- Top length of the left side rail of a bin's ladder, where the climber holds a handrail. Heights from the pad; depth from the line of the step bolts, plus away from the bin.
- Stands on a lower rail at 2,958 and ends at 3,771. The rails' inner faces are 450 mm apart.
- Step bolts at 3,057, 3,328 and 3,599. The steps' outer side is at depth +20 and should bear on the rail.
- An outside splice plate has bolts at 3,004 and 3,032. There a wall bracket comes in from behind, inside the rail, up to 3,044.
- An outside top bracket has bolts at depth −16, heights 3,672 and 3,728.
- A 25 mm handrail tube stands in the inner front corner, bolted fore and aft at 3,650 and 3,750.
- Someone may pull the handrail sideways with 300 N at 4,330. About half reaches this rail.
- All bolts 8 mm; 1,000 a year.

The sideways pull rules the section. Half of 300 N, 0.60 m above the upper bracket bolt, bends the rail with 90 Nm in its weak direction. An angle with one 32 mm flange would see about 160 MPa, too much for DX51D. With a second flange at the back it becomes a channel, 54 mm deep, and sees about 87 MPa.

The back flange starts only at 3,070, because below that the wall bracket comes in from behind. The front flange runs the full 813 mm. The steps bear on it, which keeps them from turning on their single bolts, and the handrail is bolted through it.

The rail is 2 mm galvanised sheet, cut, folded and powder-coated. The web is flat outside, so the splice plate and top bracket lie against it. All holes are 9 mm and are cut in the flat blank.

CAD program (FreeCAD, mm):

```python
"""Left extension. z is up from the pad, x outward from the bin's axis, y from the ladder's middle; the brief's depth 0 is x = LADDER_X."""

import FreeCAD as App
import Part
from FreeCAD import Vector

LIGHT_T = 2
HOLE_D = 9
WAVE = 67.7
WALL_Z = 2950
ROW_Z = WALL_Z + WAVE
LADDER_X, LADDER_W, RAIL_FRONT, RAIL_BACK = 1562, 454, 22, -28
RAIL_OUT, RAIL_IN = LADDER_W / 2, LADDER_W / 2 - LIGHT_T
RAIL_Z, RAIL_L, EXTENSION_L, EXTENSION_FLANGE, CHANNEL_Z = 215, 2743, 813, 32, 3070
SPLICE_Z = RAIL_Z + RAIL_L
STEP_PITCH = 271
STEP_Z = [347 + k * STEP_PITCH for k in range(13)]
BRACKET_BOLTS = 14
TOP_BRACKET_BOLTS = [(LADDER_X - 16, z) for z in (3672, 3728)]
HANDRAIL_D = 25
HANDRAIL_Y, HANDRAIL_BOLT_Z = RAIL_IN - HANDRAIL_D / 2, (3650, 3750)

# two wide flanges bear the handrail's sideways load
back, top = RAIL_BACK - 2 * LIGHT_T, SPLICE_Z + EXTENSION_L
flange_y = EXTENSION_FLANGE - RAIL_OUT
bend = 2 * LIGHT_T  # outside radius


def round_corner(solid, x, y, radius):
    """Fillet the upright edge at (x, y), x from LADDER_X."""
    edges = [
        e
        for e in solid.Edges
        if all(abs(v.X - LADDER_X - x) < 1e-6 and abs(v.Y - y) < 1e-6 for v in e.Vertexes)
    ]
    return solid.makeFillet(radius, edges)


def bent_angle(end, flange, inside, z, height):
    """Upright bent sheet: web from x = end to the flange, whose faces are at x = flange and x = inside."""
    outline = [
        (end, -RAIL_OUT),
        (flange, -RAIL_OUT),
        (flange, flange_y),
        (inside, flange_y),
        (inside, -RAIL_IN),
        (end, -RAIL_IN),
    ]
    points = [Vector(LADDER_X + x, y, z) for x, y in outline]
    solid = Part.Face(Part.makePolygon(points + points[:1])).extrude(Vector(0, 0, height))
    solid = round_corner(solid, flange, -RAIL_OUT, bend)
    return round_corner(solid, inside, -RAIL_IN, bend - LIGHT_T)


rail = bent_angle(RAIL_BACK, RAIL_FRONT, RAIL_FRONT - LIGHT_T, SPLICE_Z, EXTENSION_L)

channel = bent_angle(0, back, back + LIGHT_T, CHANNEL_Z, top - CHANNEL_Z)

# Bolts along y at spots (x, z)
side_spots = (
    [(LADDER_X, z) for z in STEP_Z if z > SPLICE_Z]
    + [(LADDER_X, ROW_Z + s * BRACKET_BOLTS) for s in (1, -1)]
    + TOP_BRACKET_BOLTS
)
side_holes = [
    Part.makeCylinder(HOLE_D / 2, 3 * LIGHT_T, Vector(x, LIGHT_T - RAIL_IN, z), Vector(0, -1, 0))
    for x, z in side_spots
]

handrail_holes = [
    Part.makeCylinder(HOLE_D / 2, RAIL_FRONT + LIGHT_T, Vector(LADDER_X, -HANDRAIL_Y, z), Vector(1, 0, 0))
    for z in HANDRAIL_BOLT_Z
]

result = rail.fuse(channel).removeSplitter().cut(side_holes + handrail_holes)
Part.show(result)
```
